A control cabinet is closed at the back by a flat steel panel, 2 mm thick, screwed to a frame of square tube. The joint between them must keep dust and splashes off the mains gear inside.

Datum: the middle of the frame's opening.
- Panel: 820 mm wide, 605 mm high, corners of 4 mm radius.
- Frame opening: 790 by 557 mm, with flat tube faces all round it.
- Screws: eight M4, at x = ±120 and ±360, y = ±293.5. There are none along the two sides.
- Technicians take the panel off for service and put it back with the same seal.
- The cabinet stands indoors, in workshops.
- 100 a year, without tooling worth the name.

In the brief the screws are 240 mm apart, and the sides have none at all. Solid rubber would push a 2 mm panel outward between them, so the seal has to be soft. I take closed-cell foam sheet, 1.5 mm thick, which the screws are to squeeze to about 1 mm.

The sides need screws of their own. To squeeze such foam by a third takes about 0.05 N/mm², or 0.75 N for each millimetre along a 15 mm band. Over the 587 mm between the upper and lower screws, that load would bow a 100 mm wide strip of the panel, held fast at both ends, by some 17 mm. Halfway up the foam would hardly be pressed at all, and dust and splashes could pass. So each side gets two more M4 screws, at x = ±402.5 and y = ±98, and the foam has holes for them. The screws up the sides then sit about 200 mm apart. Over that length the same strip bows by 0.2 mm, which leaves 0.3 mm of the 0.5 mm of squeeze. The seal halfway between them is still to be tested. I ask the panel's designer for four more 4.5 mm holes at these places, and the frame's designer for four M4 rivet nuts in the two tubes beside the opening, like those at top and bottom.

At top and bottom the band is 24 mm wide and the screws are 240 mm apart. There the same sum gives a bow of 0.7 mm, more than the 0.5 mm of squeeze. The foam pushes less as the panel bows, so it stays pressed, but only lightly. The seal halfway between those screws is to be tested too, and if it leaks, one more screw goes midway between each two.

It is cut flat in one piece, so no corner has a joint that could leak. The outside follows the panel, and the inside follows the frame's opening with 2 mm corners. That leaves a band 15 mm wide at the sides and 24 mm at top and bottom.

The twelve holes are 6.5 mm, and each grips a steel ring 7 mm across. At top and bottom that leaves 5.5 mm of foam between ring and outer edge and more toward the inside, and at the sides 4 mm either way, so the seal runs past every screw on both sides.

Without the rings, nothing would stop the screws at 1 mm. An M4 tightened to 1 N m pulls with about 1.25 kN and would flatten the foam round it, which then wouldn't spring back for its next use. Each ring is 4.3 mm in bore and 1 mm thick, and the panel comes to rest on it. The rings are pressed into the foam before it goes on. Their holes are cut half a millimetre small, so that they stay there when the panel comes off.

The model, in CadQuery:

```python
"""Back gasket."""

import cadquery as cq

CABINET_W = 850
CABINET_H = 620
CABINET_Z = 90
TABLE_Z = CABINET_Z + CABINET_H
TUBE = 30
PLATE = 3
INNER_W = CABINET_W - 2 * TUBE
INNER_H = CABINET_H - PLATE - 2 * TUBE
FRAME_Z = CABINET_Z + TUBE + INNER_H / 2
RAIL_Z = (CABINET_Z + TUBE / 2, TABLE_Z - PLATE - TUBE / 2)
BACK_PANEL = (820, 605)
BACK_SCREWS = [(0, x) for x in (-360, -120, 120, 360)]
BACK_FOAM = 1.5
SIDE_SCREWS = [(x * 402.5, y * 98) for x in (-1, 1) for y in (-1, 1)]
RING_HOLE = 6.5  # grips a steel ring 7 across and 1 thick, which stops the screw


def rounded_sheet(width, height, radius):
    return (
        cq.Workplane("XY")
        .rect(width, height)
        .extrude(BACK_FOAM)
        .edges("|Z")
        .fillet(radius)
    )


PANEL_SCREWS = [(x, z - FRAME_Z) for _, x in BACK_SCREWS for z in RAIL_Z]

gasket = (
    rounded_sheet(*BACK_PANEL, 4)
    .cut(rounded_sheet(INNER_W, INNER_H, 2))
    .faces(">Z")
    .workplane(origin=(0, 0, 0))
    .pushPoints(PANEL_SCREWS + SIDE_SCREWS)
    .hole(RING_HOLE)
)

result = gasket
```
